In each of a rover's two equipment bays, one carrier on the floor holds a battery cradle and the circuit boards, and takes 3 W from a drive board while keeping that heat off the battery. The bay is 192 mm wide, between motors 38 mm in diameter whose axes are 195 mm apart and whose lowest points are 1 mm above the floor; from its middle, posts 22 mm long stand on the carrier at x = ±92, y = 1.5 and 66.5 mm, each with a 3 mm floor pin and M4 screws 5.5 mm either side of it. The 47 x 139 mm battery is centred at x = 48, y = 0, its cradle's supports at (17.5, ±52) and (78.5, 0); board supports, all 4.2 mm across, are at (-54 ±27.5, 20.5 ±50.5), (-54 ±27.5, -56.5 ±15.5), in the front bay only, and (84.5, -44.5 ±21.5). 200 a year are needed.

Heat has to spread sideways into the floor, so the carrier is a flat sheet of 5052 aluminium, 1.5 mm thick. A laser cuts the outline and every hole in one setting, and nothing needs bending.

The length is 195 - 38 = 157 mm. The sheet is thicker than the 1 mm under the motors, so it cannot pass beneath them. Their round undersides would let it run on to 4.3 mm from each axis, but ending it level with their sides leaves 7.5 mm clear. The width of 191.6 mm leaves 0.2 mm at each wall.

A 40 x 116 mm window under the battery removes about 71% of the metal that would lead the drive board's heat beneath it. The cradle bridges the window and is screwed to its own supports, but its base also lies on the rim that is left, where some heat can still pass. With 3 W leaving through 0.025 m² of floor at about 8 W/m²K, the sheet runs some 15 K above the air outside. Between rim and battery lie 3.5 mm of nylon (0.25 W/mK) and 1.4 mm of foam (0.05 W/mK) over about 1435 mm², or 29 K/W, so at most about 0.5 W gets through. At the load that makes the 3 W, 15 A, the 5 Ah battery lasts 20 minutes; 600 J then warm its 500 g, at about 1 J/gK, by about 1 K, which it can bear.

Thirteen 4.2 mm holes take clinched standoffs; in the rear bay four of them stay empty, so that one part serves both bays. The 3.2 mm holes drop over the floor pins, and the 4.5 mm holes beside them pass the posts' screws, which clamp the sheet to the floor.

The model, in FreeCAD:

```python
"""Tray. Carries all that lies in one bay, and spreads the drive board's heat over the floor; the window keeps that heat from the pack, but for the little that its rim passes.

Places are given from the rover's middle, which lies 97.5 mm toward +y from the bay's; the finished sheet is centred on its own middle, with its underside on z = 0."""

import FreeCAD as App
import Part
from FreeCAD import Vector

SIDES = (-1, 1)
AXLE_PITCH = 195
BODY_W = 200
PLATE = 4
INNER_W = BODY_W - 2 * PLATE
M4_CLEAR = 4.5
BLOCK_T = 8
BLOCK_X = INNER_W / 2 - BLOCK_T / 2
SIDE_STATION = 96
SCREW_PAIR = 11
AXLE_STATION = 31  # the blocks are the posts that stand on the sheet; these are the ones beside the rover's middle motors
SIDE_STATIONS = (-SIDE_STATION, -AXLE_STATION, AXLE_STATION, SIDE_STATION)
TRAY_T = 1.5  # the side blocks stand on the trays and clamp them
SIDE_SPOTS = [(side * BLOCK_X, y) for side in SIDES for y in SIDE_STATIONS]
PACK_AT = (48, -AXLE_PITCH / 2)
TRAY_W, TRAY_L, TRAY_R, TRAY_AT, TRAY_WINDOW, TRAY_DOWEL_HOLE = INNER_W - 0.4, 157, 2, (0, -AXLE_PITCH / 2), (40, 116), 3.2
EAR_X = 30.5
EAR_Y = 52
CRADLE_HOLES = [(-EAR_X, -EAR_Y), (-EAR_X, EAR_Y), (EAR_X, 0)]
STANDOFF_D = 4.2
DRIVE_W, DRIVE_L, DRIVE_AT = 64, 110, (-54, -77)
LIGHT_W, LIGHT_L, LIGHT_AT = 64, 40, (-54, -154)
TAP_L = 52
TAP_AT = (84.5, -142)
BOARD_INSET = 4.5
TAP_HOLES = [(0, sy * (TAP_L / 2 - BOARD_INSET)) for sy in (-1, 1)]
DRIVE_HOLES = [(sx * (DRIVE_W / 2 - BOARD_INSET), sy * (DRIVE_L / 2 - BOARD_INSET)) for sx in (-1, 1) for sy in (-1, 1)]
LIGHT_HOLES = [(sx * (LIGHT_W / 2 - BOARD_INSET), sy * (LIGHT_L / 2 - BOARD_INSET)) for sx in (-1, 1) for sy in (-1, 1)]


def shifted(points, by):
    return [(x + by[0], y + by[1]) for x, y in points]


def screw_pairs(spots):
    return [(x, y + end * SCREW_PAIR / 2) for x, y in spots for end in SIDES]


def rounded_sheet(width, length, radius, at=(0, 0)):
    box = Part.makeBox(width, length, TRAY_T, Vector(at[0] - width / 2, at[1] - length / 2, 0))
    uprights = [e for e in box.Edges if abs(e.CenterOfMass.z - TRAY_T / 2) < 1e-6]
    return box.makeFillet(radius, uprights)


BAY_POSTS = shifted(DRIVE_HOLES, DRIVE_AT) + shifted(TAP_HOLES, TAP_AT)
LIGHT_POSTS, CRADLE_POSTS = shifted(LIGHT_HOLES, LIGHT_AT), shifted(CRADLE_HOLES, PACK_AT)
TRAY_BLOCKS = [(x, y) for x, y in SIDE_SPOTS if y < 0]
TRAY_DRILLING = {M4_CLEAR: screw_pairs(TRAY_BLOCKS), TRAY_DOWEL_HOLE: TRAY_BLOCKS, STANDOFF_D: BAY_POSTS + LIGHT_POSTS + CRADLE_POSTS}

to_middle = (-TRAY_AT[0], -TRAY_AT[1])
tray = rounded_sheet(TRAY_W, TRAY_L, TRAY_R)
window_at = shifted([PACK_AT], to_middle)[0]
tray = tray.cut(rounded_sheet(*TRAY_WINDOW, 2 * TRAY_R, window_at))
holes = [
    Part.makeCylinder(d / 2, TRAY_T + 2, Vector(x, y, -1))
    for d, spots in TRAY_DRILLING.items()
    for x, y in shifted(spots, to_middle)
]
tray = tray.cut(holes)

result = tray
Part.show(result)
```
